- Body of a cart's control box, set into the end wall and open to the front, where a door and frame are fitted. 50 a year.
- Datum: middle of the front rim.
- Wall opening: 476 x 276 mm. The box bolts to a beam 195 mm behind the wall's face, by four M6 at ±130 and ±80 mm; its rim must stand 1 mm proud of the wall.
- Inside, a 360 x 228 mm mounting plate, about 5 kg with its equipment, stands on four M6 fixings at ±170 and ±104 mm.
- Thirteen M16 cable glands enter from behind: seven on the power side, six on the signal side.
- Door hinge: upright axis 209 mm left, 8 mm behind the rim, in bushes with 10 mm necks. Door stay: M5 screw down through the roof, 16 mm right, 50 mm behind the rim.
- 32 W of heat; no vents, because of foundry dust.

Beam and wall give the depth: 195 + 1 = 196 mm. The outside is 470 x 266 mm, which leaves 3 mm at the sides and 5 mm above and below to push it through the opening.

With no vents the walls must shed the heat. With the door they have 0.54 m², so 32 W at 5.5 W/m²K means a rise of about 11 K. Plain sheet without fins does that well enough.

I fold the box from one piece of 2 mm DC01, with four sides up from the back, and weld the corners shut. The back then has no seam, and all its holes are cut in the flat.

The glands stand in two columns at ±207 mm, 35 mm apart, between the mounting plate's edge at 180 mm and the side wall. Their nuts stay reachable past the plate. Pressed-in fasteners in 8.7 mm holes give the thin back its M6 threads.

The welded box is powder coated.

The part in FreeCAD (millimetres):

```python
"""Box, drawn from the middle of its back's outer face, not from the rim: x runs right, y up, and z forward to the rim at 196."""

import math

import FreeCAD as App
import Part
from FreeCAD import Vector

WALL_X = 740
BOX_BEAM_X = -545
SHEET = 2
BOX_H = 230
HINGE_U = -209
HINGE_Z = -8
BOX_PROUD = 1  # the box seats on its beam alone, its frame just clear of the wall
BOX_W, BOX_TALL, BOX_DEEP, BOX_SCREW_U, BOX_SCREW_V = 470, 266, WALL_X + BOX_BEAM_X + BOX_PROUD, 130, 80
HINGE_BUSH_NECK = 10
STAY_BOX = (225, -42)
GLAND_U, GLAND_H, GLAND_D = 207, range(125, 336, 35), 16
BACK_PITCH = (340, 208)


def grid(dx, dy, x=0, y=0):
    return [(x + i * dx / 2, y + j * dy / 2) for i in (-1, 1) for j in (-1, 1)]


def sized(d, points):
    return [(x, y, d) for x, y in points]


BOX_SCREWS = grid(2 * BOX_SCREW_U, 2 * BOX_SCREW_V)
GLANDS = [(-GLAND_U, h - BOX_H) for h in GLAND_H] + [(GLAND_U, h - BOX_H) for h in GLAND_H[:6]]


def holes(rows, deep):
    """Round holes from rows of x, y and diameter."""
    return [Part.makeCylinder(d / 2, deep, Vector(x, y, 0)) for x, y, d in rows]


def channel(wide, tall, t, y):
    """Section of a bent U, its back on the x axis; the inside radius is one thickness."""
    w = wide / 2
    c = w - 2 * t  # centre of each bend, from the middle

    def line(x1, z1, x2, z2):
        return Part.LineSegment(Vector(x1, y, z1), Vector(x2, y, z2)).toShape()

    def bend(side, r):
        m = r * math.sqrt(0.5)
        return Part.Arc(
            Vector(side * (c + r), y, 2 * t),
            Vector(side * (c + m), y, 2 * t - m),
            Vector(side * c, y, 2 * t - r),
        ).toShape()

    return Part.Face(Part.Wire([
        line(-w, tall, -w, 2 * t),
        bend(-1, 2 * t),
        line(-c, 0, c, 0),
        bend(1, 2 * t),
        line(w, 2 * t, w, tall),
        line(w, tall, w - t, tall),
        line(w - t, tall, w - t, 2 * t),
        bend(1, t),
        line(c, t, -c, t),
        bend(-1, t),
        line(t - w, 2 * t, t - w, tall),
        line(t - w, tall, -w, tall),
    ]))


CORNER_GAP = 0.4  # between the flanges of a folded pan; the corners are welded shut, and the welds aren't drawn


def pan(wide, tall, deep):
    """Sheet with four sides folded up along +z."""
    parts = []
    for across, along, turn in ((wide, tall, 0), (tall, wide, 90)):
        reach = along / 2 - 2 * SHEET
        folded = [channel(across, deep, SHEET, -reach).extrude(Vector(0, 2 * reach, 0))]
        reach = along / 2 - SHEET - CORNER_GAP
        for x in (-across / 2, across / 2 - SHEET):
            folded.append(Part.makeBox(SHEET, 2 * reach, deep - 2 * SHEET, Vector(x, -reach, 2 * SHEET)))
        parts += [s.rotated(Vector(0, 0, 0), Vector(0, 0, 1), turn) for s in folded]
    return parts[0].multiFuse(parts[1:]).removeSplitter()


CLINCH_HOLE = 8.7
HINGE_SEAT = HINGE_BUSH_NECK + 0.3
RUNNER_HOLE = 5.5
BOX_HOLES = sized(GLAND_D + 0.5, GLANDS) + sized(CLINCH_HOLE, BOX_SCREWS + grid(*BACK_PITCH))

box = pan(BOX_W, BOX_TALL, BOX_DEEP)
cutters = holes(BOX_HOLES, SHEET)
cutters.append(Part.makeCylinder(
    HINGE_SEAT / 2, 2 * BOX_TALL, Vector(HINGE_U, -BOX_TALL, BOX_DEEP + HINGE_Z), Vector(0, 1, 0)))
cutters.append(Part.makeCylinder(
    RUNNER_HOLE / 2, BOX_TALL,
    Vector(HINGE_U + STAY_BOX[0], 0, BOX_DEEP + HINGE_Z + STAY_BOX[1]), Vector(0, 1, 0)))
box = box.cut(cutters)

result = box
Part.show(result)
```
